- Second-stage wheel of an indexer's gearhead, turning a bevel pinion's shaft at 135 rpm, both ways, with up to 36 N·m.
- Stations run along that shaft from the outer face of its last bearing.
- It meshes at 42 mm centres with a 14-tooth pinion: module 1.5, 20°, straight teeth, shift +0.3, 18 mm wide, its middle at 16 mm. The ratio is 3:1.
- Shaft: Ø18.01, with a 6 × 6 × 20 key from 2 to 22 mm and a circlip groove at 24 mm.
- The wheel also holds the bearing's inner ring, whose side is flat from Ø22 to Ø28.8.
- Around it, a circlip in the housing reaches in to Ø36.7, and the housing wall ends at 6 mm.
- It must come off in service without force through the balls.
- Greased; 600 a year.

The ratio asks for 42 teeth, with a shift of −0.3 to keep the 42 mm centres. I hob them in 16MnCr5 and carburise 0.3 mm deep, for hard flanks on a tough core. The tooth force is 36 / 0.0315 = 1.14 kN. Over a 16 mm face that is 1,140 / (16 × 1.5) = 48 MPa, or about 120 MPa at the root with a form factor of 2.5.

An 8 mm hub carries the rim past the housing wall with 2 mm to spare. It also lengthens the bore to 24 mm, enough for the whole 20 mm key. Its nose is Ø28, so it presses on the inner ring only and passes inside the housing's circlip.

The bore is ground 0.01 mm tight on the shaft. To get the wheel off, two M6 threads on a 43 mm circle take a bridge puller, which pushes on the shaft's end and so spares the balls. Screws fill these threads during carburising and keep them soft.

The part in build123d (millimetres):

```python
"""Spur wheel. Its z = 0 is the rim's near face, at station 8; the hub's nose, at z = -8, is station 0.

PINION_STACK_END and the sizes ending in _Y count from the bevel pinion's apex, 103 before station 0.
"""

import math
from build123d import *

PINION_BEARING = (20, 47, 14)  # ISO 15 6204
KEYWAY_R = 0.5
SPUR_KEY = (6, 6, 20, 3.5, 2.8)
PINION_BEARINGS_Y = (55, 89)
SPUR_BORE = 18
SPUR_Y = (111, 127)
SPUR_NOSE_D = 28
SPUR_HUB_D = 32
PULLER_CIRCLE, PULLER_THREAD = 43, 6  # two M6 in the spur wheel, by which a bridge puller draws it off
PINION_STACK_END = PINION_BEARINGS_Y[1] + PINION_BEARING[2]
SPUR_MODULE = 1.5
SPUR_TEETH = 42
SPUR_SHIFT = 0.3
PRESSURE_ANGLE = 20
BACKLASH = 0.06
TIP_CHAMFER = 0.6
SPUR_WIDTH = SPUR_Y[1] - SPUR_Y[0]
SPUR_WHEEL = (SPUR_MODULE, SPUR_TEETH, -SPUR_SHIFT, 0, SPUR_WIDTH)
DOWN = (Align.CENTER, Align.CENTER, Align.MAX)
OUTWARD = (Align.MIN, Align.CENTER, Align.CENTER)


def seat(origin, axis, across=None):
    """A place whose z lies along axis and whose x lies along across."""
    return Location(Plane(origin, x_dir=across, z_dir=axis))


def spaced(angles):
    """A list of angles, or a count of them evenly spaced from +x."""
    return [360 * k / angles for k in range(angles)] if isinstance(angles, int) else angles


def on_circle(d, angles, z=0, down=False):
    """Places on a hole circle."""
    return [Rot(0, 0, a) * Pos(d / 2, 0, z) * Rot(180 * down, 0, 0) for a in spaced(angles)]


def between(count):
    """Evenly spaced angles that straddle the x axis."""
    return [360 * (k + 0.5) / count for k in range(count)]


def half_section(*corners, zero=0):
    """Outline of a turned piece: (diameter, station), with a third size for a chamfer or, if negative, a radius."""
    with BuildSketch(Plane.XZ) as section:
        Polygon(*[(c[0] / 2, c[1] - zero) for c in corners], align=None)
        for d, z, size in [c for c in corners if len(c) == 3]:
            corner = section.vertices().sort_by_distance((d / 2, z - zero, 0))[0]
            if size > 0:
                chamfer(corner, size)
            else:
                fillet(corner, -size)
    return section.sketch


def drill(places, d, depth):
    with Locations(*places):
        Cylinder(d / 2, depth, align=DOWN, mode=Mode.SUBTRACT)


def lead_in(mouth, d, size):
    with Locations(mouth):
        Cone(d / 2, d / 2 + size, size, align=DOWN, mode=Mode.SUBTRACT)


def hub_keyway(key, bore, angle=0):
    with BuildSketch() as slot:
        RectangleRounded(bore / 2 + key[4], key[0], KEYWAY_R, rotation=angle, align=OUTWARD[:2])
    extrude(slot.sketch, 250, both=True, mode=Mode.SUBTRACT)


def polar(r, angle):
    return r * math.cos(angle), r * math.sin(angle)


def gear_teeth(module, teeth, shift, start, end, helix=0):
    """A hobbed involute gear along z, with a tooth toward +x at half its width; + helix is right-handed."""
    stretch = 1 / math.cos(math.radians(helix))
    r, alpha, nose = module * teeth * stretch / 2, math.atan(math.tan(math.radians(PRESSURE_ANGLE)) * stretch), 0.3 * module
    tip, root = tip_circle(module, teeth, shift, helix) / 2, r - (1.25 - shift) * module

    def hob(v):
        return math.pi * module * stretch / 4 + (v - shift * module) * math.tan(alpha) + BACKLASH / 2

    def generated(u, v, normal):
        across = -v / math.tan(normal)
        return math.hypot(across, r + v), math.pi / teeth - math.atan2(across, r + v) + (across - u) / r

    low = root - r + nose * (1 - math.sin(alpha))
    high = (math.sqrt(tip**2 - (r * math.cos(alpha)) ** 2) - r * math.sin(alpha)) * math.sin(alpha)
    normals = [math.pi / 2 + (alpha - math.pi / 2) * k / 3 for k in range(3)]
    flank = [generated(hob(low) + nose * (math.cos(n) - math.cos(alpha)), root - r + nose * (1 - math.sin(n)), n) for n in normals]
    flank += [generated(hob(v), v, alpha) for v in [low + (high - low) * k / 5 for k in range(6)]]
    with BuildSketch() as outline:
        with BuildLine():
            for k in range(teeth):
                middle, following = 2 * math.pi * k / teeth, 2 * math.pi * (k + 1) / teeth
                rising, falling = [polar(p, middle - a) for p, a in flank], [polar(p, middle + a) for p, a in flank[::-1]]
                Spline(*rising)
                ThreePointArc(rising[-1], polar(tip, middle), falling[0])
                Spline(*falling)
                ThreePointArc(falling[-1], polar(root, (middle + following) / 2), polar(root, following - flank[0][1]))
        make_face()
    twist = math.degrees((end - start) * math.tan(math.radians(helix)) / r)
    return twisted(Pos(0, 0, start) * Rot(0, 0, -twist / 2) * outline.face(), end - start, twist)


def tip_circle(module, teeth, shift, helix=0):
    return module * (teeth / math.cos(math.radians(helix)) + 2 + 2 * shift)


def chamfer_tips(gear, sides=(-1, 1)):
    """Eases the ends of the teeth, which slide into mesh."""
    module, teeth, shift, start, end, *helix = gear
    inner = tip_circle(module, teeth, shift, *helix) - 4 * TIP_CHAMFER
    for side in sides:
        air = (start if side < 0 else end) + side * TIP_CHAMFER
        revolve(half_section((inner, air), (inner + 6 * TIP_CHAMFER, air), (inner + 6 * TIP_CHAMFER, air - 3 * side * TIP_CHAMFER)), Axis.Z, mode=Mode.SUBTRACT)


def twisted(face, height, angle):
    if not angle:
        return Solid.extrude(face, (0, 0, height))
    return Solid.extrude_linear_with_rotation(face, (0, 0, 0), (0, 0, height), angle)


PULLER_HOLES = on_circle(PULLER_CIRCLE, between(2), SPUR_WIDTH)
rim = gear_teeth

hub = SPUR_Y[0] - PINION_STACK_END
with BuildPart() as wheel:
    add(rim(*SPUR_WHEEL))
    chamfer_tips(SPUR_WHEEL)
    revolve(half_section(
        (0, -hub), (SPUR_NOSE_D, -hub), (SPUR_NOSE_D, 3 - hub), (SPUR_HUB_D, 5 - hub), (SPUR_HUB_D, 0, -1), (SPUR_HUB_D + 4, 0), (0, 1)), Axis.Z)
    Hole(SPUR_BORE / 2)
    lead_in(seat((0, 0, -hub), (0, 0, -1)), SPUR_BORE, 0.5)
    hub_keyway(SPUR_KEY, SPUR_BORE)
    drill(PULLER_HOLES, PULLER_THREAD, SPUR_WIDTH)

result = wheel.part
```
